Our rotary table's drive needs a sleeve that holds the worm endwise and lets the fitter reset the play from outside. Distances run inward from the end face of the base's barrel.

- Barrel: 220 mm outside, bored 125 H7, the bore whole for 360 mm. It is reached through a channel 228 mm wide. Its end face has six M12 threads, 30 mm deep, on a 168 mm circle.
- Worm bearings: two taper rollers 32012 (60 x 95 x 23), back to back, their outer faces at 197 and 335 mm at the start. A locknut 75 mm across sits outside the first.
- Cap on the outer end: plug 96.9 mm across and 14 mm long, disc 130 mm, six M6 screws on a 114 mm circle.

The worm pushes with up to 42 kN either way. The sleeve must travel 10 mm inward and lock anywhere; each millimetre takes up 0.02 mm of play. Oil stands above the worm's axis inside, coolant runs outside. We build 20 a year.

The sleeve has to slide, lock and carry thrust both ways, so it is a flanged tube. I turn it from hollow C45 bar and grind the outside and both bearing seats in one holding, which keeps the worm on the barrel's axis.

The 210 mm flange starts 12 mm off the barrel and may close to 2 mm: that is the 10 mm of travel. Six M12 screws through it pull inward; six M16 jack screws, threaded through its 25 mm, push back. Tightened against each other, they hold thrust in both directions.

The bearing cups rest on the two ends of an 86 mm bore, 92 mm apart. Toward the cap the bore is 97 mm, so a 95 mm cup passes and a spanner has 11 mm round the locknut.

An O-ring sits 15 mm inside the barrel, and 25 mm after full travel. Its groove is the weakest section: 42,000 N / 3,958 mm² = 10.6 N/mm².

CAD program (CadQuery, mm):

```python
"""Worm cartridge.

z runs inward from the flange's outer face, which starts 37 mm outside the barrel's end.
Names that end in _X count along the same axis from the middle of the worm's mesh, 600 mm inside the barrel's end.
"""

import cadquery as cq

PITCH = {6: 1, 16: 2}  # ISO 261
CORE = {6: 5, 16: 14}
CLEAR = {12: 13.5}  # ISO 273
GROOVE = {3: (2.4, 4.1)}  # O-ring grooves by cord: depth, width
PILOT_PLAY = 0.04  # off the diameter of a pilot
EDGE = (1, 1)
LEAD_IN = (1, 3)
RELIEF, RELIEF_W = 0.5, 3  # undercut at a ground shoulder
BARREL_X = -600
TAPER = (60, 95, 23, 17.5)  # bearing 32012: bore, outside, width, width of the cup
TAPER_X = (-403, -265)  # outer faces of the pair, set back to back
CARTRIDGE_D, CARTRIDGE_FLANGE_D, CARTRIDGE_FLANGE_T, CARTRIDGE_MOUTH, CARTRIDGE_BORE = 125, 210, 25, 97, 86
CARTRIDGE_SEAL_X, MESH_X = -585, (-260, 240)
CARTRIDGE_SCREWS, CARTRIDGE_JACKS, JACK_SCREW = (84, 6, 30), (84, 6, 0), (16, 50)
CARTRIDGE_GAP = 12  # under the flange; each millimetre less, down to 2, takes up 0.02 of backlash
CARTRIDGE_X = BARREL_X - CARTRIDGE_GAP - CARTRIDGE_FLANGE_T
CARTRIDGE_L = MESH_X[0] - CARTRIDGE_X
CAP_SCREWS = (57, 6, 30)


def ring(d0, d1, z0, z1):
    return cq.Workplane("XY", origin=(0, 0, z0)).circle(d1 / 2).circle(d0 / 2).extrude(z1 - z0)


def drill(pattern, d, depth):
    """A hole circle, drilled upward from the flange's outer face."""
    r, count, first = pattern
    return cq.Workplane("XY").polarArray(r, first, 360, count).circle(d / 2).extrude(depth)


def tap(pattern, d, depth):
    return drill(pattern, d, depth).union(drill(pattern, CORE[d], depth + 3 * PITCH[d]))


# The cups bear on the two ends of the narrow bore.
shoulders = (TAPER_X[0] + TAPER[2] - CARTRIDGE_X, TAPER_X[1] - TAPER[2] - CARTRIDGE_X)
mouth_end = TAPER_X[0] - CARTRIDGE_X
flange_r = CARTRIDGE_FLANGE_D / 2
pilot_r = (CARTRIDGE_D - PILOT_PLAY) / 2
mouth_r, cup_r, bore_r = CARTRIDGE_MOUTH / 2, TAPER[1] / 2, CARTRIDGE_BORE / 2

outside = [
    (flange_r - EDGE[0], 0),
    (flange_r, EDGE[1]),
    (flange_r, CARTRIDGE_FLANGE_T - EDGE[1]),
    (flange_r - EDGE[0], CARTRIDGE_FLANGE_T),
    (pilot_r, CARTRIDGE_FLANGE_T),
    (pilot_r, CARTRIDGE_L - LEAD_IN[1]),
    (pilot_r - LEAD_IN[0], CARTRIDGE_L),
]
inside = [
    (mouth_r + LEAD_IN[0], 0),
    (mouth_r, LEAD_IN[1]),
    (mouth_r, mouth_end),
    (cup_r, mouth_end + LEAD_IN[1]),
    (cup_r, shoulders[0]),
    (bore_r, shoulders[0]),
    (bore_r, shoulders[1]),
    (cup_r, shoulders[1]),
    (cup_r, CARTRIDGE_L - LEAD_IN[1]),
    (cup_r + LEAD_IN[0], CARTRIDGE_L),
]

cartridge = (
    cq.Workplane("XZ")
    .polyline(outside + inside[::-1])
    .close()
    .revolve(360, (0, 0, 0), (0, 1, 0))
)

# Undercuts and the O-ring groove
depth, width = GROOVE[3]
seal_z = CARTRIDGE_SEAL_X - CARTRIDGE_X
cartridge = (
    cartridge
    .cut(ring(CARTRIDGE_D - 2 * RELIEF, CARTRIDGE_D, CARTRIDGE_FLANGE_T, CARTRIDGE_FLANGE_T + RELIEF_W))
    .cut(ring(CARTRIDGE_D - 2 * depth, CARTRIDGE_D, seal_z - width / 2, seal_z + width / 2))
    .cut(ring(TAPER[1], TAPER[1] + 2 * RELIEF, shoulders[0] - RELIEF_W, shoulders[0]))
    .cut(ring(TAPER[1], TAPER[1] + 2 * RELIEF, shoulders[1], shoulders[1] + RELIEF_W))
)

# Holes in the flange
cartridge = (
    cartridge
    .cut(drill(CARTRIDGE_SCREWS, CLEAR[12], CARTRIDGE_FLANGE_T))
    .cut(tap(CARTRIDGE_JACKS, JACK_SCREW[0], CARTRIDGE_FLANGE_T))
    .cut(tap(CAP_SCREWS, 6, 14))
)

result = cartridge
```
